This part joins a welding torch to the shock sensor that carries it. Datum: the torch's axis; x runs rearward, z up toward the sensor.

- Torch: 27 mm across from x −16 to x 27, with a round hole for a 6 mm dowel in its top, 3 mm deep. Ahead of x −16 it has a collar 34 mm across. A separate clamp closes on it from below with four M4 screws.
- Sensor: its axis is parallel, at z 46 mm, and its flat front face is at x −6. Behind that face its body is 43 mm across.
- The sensor's face has four M4 threads, 10 mm deep, on 28 mm at 45°. Two 4 mm pin holes lie 14 mm above and below its axis.
- The torch must go back at the same angle after each change.
- The sensor gives way at 10 N m.
- Spatter and heat.
- Yearly quantity: 400.

The holder is an L: an upright plate on the sensor's face and a saddle over the torch. It is milled from a block of 6061-T6, mostly as one outline, 50 mm wide.

The upright is 18 mm thick, and M4 screws 25 mm long, sunk 1 mm, reach 8 mm into the sensor. The 10 N m gives only 10,000 / 2,700 = 4 MPa in it. The neck over the saddle is 11 mm thick and, beside the key's hole, 44 mm wide; there it gives 10,000 / 890 = 11 MPa, and 6061-T6 yields at about 275 MPa. Two reamed holes take the 4 mm pins that fix the angle.

The saddle grips 32 mm of the torch. Behind the upright it is only 19 mm high, which clears the sensor's body by 5.5 mm.

A 6 mm dowel keys the torch. Its hole is 9.5 mm deep and would break through the low saddle, so it lies at x −11, under the upright, with 2 mm of wall ahead of it and 2.2 mm toward the sensor. At x −9 only 0.3 mm would be left toward the sensor, at the drill's end. The torch's designer is asked to move the torch's hole to match, 2 mm forward from x −9 to x −11.

The clamp screws sit 19 mm to each side, outside the torch. The lower face stops 0.5 mm above the torch's axis, so the clamp closes on the torch and not on the holder.

The model, in FreeCAD:

```python
"""Torch holder, drawn on its side: x is as in the brief, y is the brief's z, and z runs across the width from one side face, so the torch's axis lies at y 0, z 25."""

from math import cos, radians, sin, tan
import FreeCAD as App
import Part
from FreeCAD import Vector

LEAD_IN = 0.5
PITCH = {3: 0.5, 4: 0.7, 5: 0.8, 6: 1, 8: 1.25, 10: 1.5, 12: 1.5, 13: 1, 14: 2, 16: 1.5, 32: 1.5}  # 12, 13, 16 and 32 are fine threads, as on glands and torch necks
CLEAR = {3: 3.4, 4: 4.5, 5: 5.5, 6: 6.6, 8: 9, 10: 11, 14: 15.5}
HEAD = {3: 5.5, 4: 7, 5: 8.5, 6: 10, 8: 13, 10: 16, 14: 21}
X, Y, Z = Vector(1, 0, 0), Vector(0, 1, 0), Vector(0, 0, 1)


def polar(r, angle, u=0, v=0):
    return u + r * cos(radians(angle)), v + r * sin(radians(angle))


def ring(d, count, start=0):
    return [polar(d / 2, start + 360 * k / count) for k in range(count)]


def grid(us, vs):
    return [(u, v) for u in us for v in vs]


def both(size):
    return -size, size


def corners(points):
    """The corners (u, v, radius) of a closed outline, anticlockwise, each as start, middle, end and centre of its arc."""
    found = []
    for before, here, after in zip(points[-1:] + points[:-1], points, points[1:] + points[:1]):
        p, r = Vector(here[0], here[1], 0), here[2] if len(here) > 2 else 0
        if not r:
            found.append((p, p, p, None))
            continue
        a = (Vector(before[0], before[1], 0) - p).normalize()
        b = (Vector(after[0], after[1], 0) - p).normalize()
        half, inward = a.getAngle(b) / 2, (a + b).normalize()
        centre = p + inward * (r / sin(half))
        found.append((p + a * (r / tan(half)), centre - inward * r, p + b * (r / tan(half)), centre))
    return found


def outline(points):
    found, edges = corners(points), []
    for (start, middle, end, centre), following in zip(found, found[1:] + found[:1]):
        if centre is not None:
            edges.append(Part.Arc(start, middle, end).toShape())
        if (following[0] - end).Length > 1e-5:
            edges.append(Part.LineSegment(end, following[0]).toShape())
    return Part.Face(Part.Wire(edges))


def blind_hole(at, d, depth, core, drilled, above=0.2):
    """A hole up along y: the finished size to its depth, then the drill's full diameter and its 140 degree point."""
    return [
        Part.makeCylinder(d / 2, depth + above, at - Y * above, Y),
        Part.makeCylinder(core / 2, drilled, at, Y),
        Part.makeCone(core / 2, 0, core / 2 / tan(radians(70)), at + Y * drilled, Y),
    ]


SENSOR_RISE = 46
SENSOR_FRONT = -6
SENSOR_BACK = -24
SENSOR_SCREWS = ring(28, 4, 45)
HOLDER_PINS = grid([0], both(14))
TORCH_KEY_AT = -11  # under the upright, with 2 of wall ahead and 2.2 toward the sensor; the torch's hole must move there too
TORCH_KEY = 6
CLAMP_GAP = 0.5  # between a split clamp's face and its middle
TORCH_BODY = 27
HOLDER_WIDE, CLAMP_SCREWS = 50, grid(both(8), both(19))
HOLDER_SUNK = 1
HOLDER_OUTLINE = [(SENSOR_FRONT, 68, 3), (SENSOR_BACK, 68, 4), (SENSOR_BACK, 28, 2), (-16, 21, 6.5), (-16, CLAMP_GAP), (16, CLAMP_GAP), (16, 19, 3), (SENSOR_FRONT, 19, 6.5)]

middle = HOLDER_WIDE / 2
through = SENSOR_FRONT - SENSOR_BACK + 2

# torch seat, with its lead-in
r = TORCH_BODY / 2
mouth = Vector(-16 - LEAD_IN, 0, middle)
cuts = [
    Part.makeCylinder(r, 33 + LEAD_IN, mouth, X),
    Part.makeCone(r + 2 * LEAD_IN, r, 2 * LEAD_IN, mouth, X),
]

# sensor screws, with sunk heads
for u, v in SENSOR_SCREWS:
    at = Vector(SENSOR_BACK - 1, SENSOR_RISE + u, middle + v)
    cuts.append(Part.makeCylinder((HEAD[4] + 1) / 2, HOLDER_SUNK + 1, at, X))
    cuts.append(Part.makeCylinder(CLEAR[4] / 2, through, at, X))

# sensor pins
for u, v in HOLDER_PINS:
    cuts.append(Part.makeCylinder(4 / 2, through, Vector(SENSOR_BACK - 1, SENSOR_RISE + v, middle + u), X))

# torch key, reamed
cuts += blind_hole(Vector(TORCH_KEY_AT, TORCH_BODY / 2, middle), TORCH_KEY, 9.5, TORCH_KEY - 0.2, 9.5 + 1, above=1.2)

# clamp screws, tapped
for u, v in CLAMP_SCREWS:
    cuts += blind_hole(Vector(u, CLAMP_GAP, middle + v), 4, 11.5, 4 - PITCH[4], 11.5 + 2 * PITCH[4])

result = outline(HOLDER_OUTLINE).extrude(Z * HOLDER_WIDE)
for cut in cuts:
    result = result.cut(cut)

Part.show(result)
```
